The coolant tank of our chip conveyor wraps round the foot of a steep incline. This part closes two of its sides: the aisle side and the head-end side. The datum is the outer corner where those two sides meet, on top of the tank's 3 mm floor plate.

- Along the aisle side the tank ends at the incline's underside. That meets the floor plate's top 671 mm from the corner and rises at 60° toward the corner.
- Along the head-end side the tank measures 1092 mm outside. The back wall, 3 mm thick, joins there at a right angle.
- The lids lie 175 mm above the datum.
- A sight gauge hangs on the aisle side by two M10 hollow bolts, 237 mm from the corner, 23.5 and 150.5 mm up.

Coolant normally stands about 80 mm deep. The tank must not leak, and the lids' edges may carry a person's step of 1.3 kN. 150 a year.

Every vertical seam in a tank is a possible leak, so both sides are one sheet with a fold at the corner. It is laser cut from 3 mm S235, folded once on the brake, then welded to the floor, the incline and the back wall and painted.

The fold has a 3 mm inner radius. The wall is 175 mm high, so its upper edge meets the lids directly. Eighty millimetres of coolant hardly loads it. A step spread over 100 mm of the edge presses with only 1300 / (100 × 3) = 4.3 MPa.

The aisle side's free end is cut at 60° and lies against the incline's underside. It is 671 mm long at the floor and about 570 mm at the top, so one straight weld seals it. The head-end side runs the full 1092 mm, and the back wall butts against its inner face. Two 10.5 mm holes take the gauge's bolts; they are cut with the outline, so their 127 mm spacing needs no marking out.

The model, in CadQuery:

```python
"""Tank front wall.

x and y are the whole conveyor's: the datum, the outer corner on the floor plate, lies at x = 3565, y = -181, z = 0.
BASE, GAUGE_Z and level's z count from the shop floor, 11 mm lower.
"""

import math
import cadquery as cq

SHEET = 3
BASE = 8  # from the shop floor to the floor plate's underside
ANGLE = 60
FOOT_X = 2888  # where the line of the incline's underside meets the shop floor
TANK_X, TANK_Y, TANK_H = (2320, 3565), (-181, 911), 178
TANK_TOP, TANK_FLOOR = BASE + TANK_H, BASE + SHEET
GAUGE_X = 3328
GAUGE_Z = 98
GAUGE_CENTRES = 127
SIDES = (-1, 1)


def level(z):
    """The x of the incline's underside at height z."""
    return FOOT_X + z / math.tan(math.radians(ANGLE))


heel, crown = level(TANK_FLOOR), level(TANK_TOP)
height = TANK_H - SHEET
right, front, back = TANK_X[1], TANK_Y[0], TANK_Y[1]

wall = (
    cq.Workplane("XY")
    .polyline(
        [
            (heel, front),
            (right, front),
            (right, back),
            (right - SHEET, back),
            (right - SHEET, front + SHEET),
            (heel, front + SHEET),
        ]
    )
    .close()
    .extrude(height)
)
# the bend
wall = wall.edges("|Z and >X and <Y").fillet(2 * SHEET)
wall = wall.edges(
    cq.selectors.NearestToPointSelector((right - SHEET, front + SHEET, height / 2))
).fillet(SHEET)

# it ends under the incline
incline = (
    cq.Workplane("XZ", origin=(0, front, 0))
    .polyline([(heel, 0), (crown, height), (heel, height)])
    .close()
    .extrude(-SHEET)
)
gauge_holes = (
    cq.Workplane("XZ", origin=(0, front, 0))
    .pushPoints([(GAUGE_X, GAUGE_Z - TANK_FLOOR + e * GAUGE_CENTRES / 2) for e in SIDES])
    .circle(5.25)
    .extrude(-SHEET)
)

result = wall.cut(incline).cut(gauge_holes)
```
